- Job: ties the end of a wafer transport module to the cassette frame beside it, and keeps the two in line.
- Datum: the module base's end face.
- Base: a 25 mm bore, open inside at 41 mm depth. Two M6 screws come from above, 8 and 32 mm inside the face, and reach 10.5 mm below the top of the bore.
- Cassette frame: a 25 mm bore on the same axis. Two M6 screws come from above, 48 and 72 mm outside the face. Room ends 95 mm outside.
- Both bores are filled by hand, the base's first.
- Load: handling knocks; the frame stands on its own feet.
- Cleanroom, 20 to 25 °C; the middle stays exposed.
- 120 a year.

Two bores on one axis ask for a plain round bar, turned over its full length in one diameter. It measures 24.96 mm, so it slides into both 25 mm bores by hand with little shake. 304 stainless needs no coating, which sliding in and out would scrape off.

The length is 125 mm: 40 mm in the base and 85 mm outside, which leaves 13 mm of bar beyond the last screw. The hidden end has a 1 mm chamfer. The outer end has 2 mm, since it must find the frame's bore while the module is being moved.

All four M6 holes lie in one line along the bar and are drilled in a jig. They are tapped 12 mm deep for the 10.5 mm that the screws reach, and stay blind.

The model, in FreeCAD:

```python
"""Rod. z = 0 is its hidden end, 40 mm inside the base's end face; z runs outward, and +y is up."""

import FreeCAD as App
import Part
from FreeCAD import Vector

BACK = Vector(0, 1, 0)
PITCH = {2: 0.4, 2.5: 0.45, 3: 0.5, 4: 0.7, 5: 0.8, 6: 1, 10: 1}

ROD_D = 25
ROD_L = 125
ROD_HOLES, ROD_HOST_HOLES, ROD_TAP, ROD_PLAY = (8, 32), (88, 112), 12, 0.04
ROD_SCREW_M = 6


def bore(way, point, d, depth):
    """Flat-bottomed or through hole, from a face that looks along way."""
    return Part.makeCylinder(d / 2, depth, point, way * -1)


def drill(way, point, d, depth):
    tip = Part.makeCone(d / 2, 0, 0.3 * d, point - way * depth, way * -1)
    return bore(way, point, d, depth).fuse(tip)


def tap(way, point, m, depth):
    return bore(way, point, m, depth).fuse(drill(way, point, m - PITCH[m], depth + 2 * PITCH[m]))


def chamfer_end(shape, z, size):
    edges = [e for e in shape.Edges if abs(e.CenterOfMass.z - z) < 1e-6]
    return shape.makeChamfer(size, edges)


rod = Part.makeCylinder((ROD_D - ROD_PLAY) / 2, ROD_L)
rod = chamfer_end(rod, 0, 1)
rod = chamfer_end(rod, ROD_L, 2)

for z in ROD_HOLES + ROD_HOST_HOLES:
    rod = rod.cut(tap(BACK, Vector(0, ROD_D / 2, z), ROD_SCREW_M, ROD_TAP))

result = rod.removeSplitter()
Part.show(result)
```
